- Fixes an upright head-guard hoop to the flat roof of a small robot's chest; one for each of two hoops.
- Roof: aluminium, 1.5 mm thick. M3 screws come up through it from inside, 28 mm apart fore and aft.
- Hoop: a 2.66 mm aluminium blade standing on the roof in a fore-and-aft plane. It has two M3 threads 37 mm apart, 4 mm above the roof, centred on the same line as the roof screws.
- The roof screws lie 4 mm outward from the hoop's outer face.
- Room: 48 mm fore and aft between two covers, and 12 mm outward from the hoop.
- In a forward fall the hoop may take 200 N fore and aft at its top, 84 mm above the roof.
- A bent hoop is changed with a screwdriver.
- 6 a year.

The hoop needs a square corner between blade and roof, with threads deep enough to hold in a fall. An angle bent from thin sheet would give the roof screws little thread. I saw 46 mm from 7.94 mm square 6061-T6 bar, which is already flat on the faces that matter and only needs drilling in a jig.

Two M3 holes, 28 mm apart, are tapped right through from top to bottom for the roof screws. Two 3.2 mm clearance holes, 37 mm apart, cross at mid-height, and their screws pull the hoop against the side.

In the fall, 200 N x 84 mm = 16.8 N m, which spread over 37 mm puts about 450 N across each hoop screw. An M3 screw bears that. The two sets of holes are offset by 4.5 mm, so 1.4 mm of metal stays between them. The bar is tumbled and anodised black.

The part in build123d (millimetres):

```python
"""Hoop foot."""

from build123d import *

INCH = 25.4
M3_CLEAR = 3.2


def span(size, middle=0):
    return middle - size / 2, middle + size / 2


HOOP_SCREW_Y = 18.5
HOOP_FOOT, HOOP_FOOT_SCREW_Y = (0.3125 * INCH, 46, 0.3125 * INCH), 14
BOTTOM = (Align.CENTER, Align.CENTER, Align.MIN)
X = Vector(1, 0, 0)
Z = Vector(0, 0, 1)


def seat(at, axis, nose):
    """A frame at a point, its z along axis and its y along nose."""
    return Location(Plane(at, x_dir=nose.cross(axis), z_dir=axis))


def drill(places, diameter, depth, sink=None):
    with Locations(*places):
        if sink:
            CounterSinkHole(diameter / 2, sink / 2, depth, 90)
        else:
            Hole(diameter / 2, depth)


with BuildPart() as part:
    Box(*HOOP_FOOT, align=BOTTOM)
    drill([Pos(0, y, HOOP_FOOT[2]) for y in span(2 * HOOP_FOOT_SCREW_Y)], 3, HOOP_FOOT[2])  # M3
    drill([seat((HOOP_FOOT[0] / 2, y, HOOP_FOOT[2] / 2), X, Z) for y in span(2 * HOOP_SCREW_Y)], M3_CLEAR, HOOP_FOOT[0])

result = part.part
```
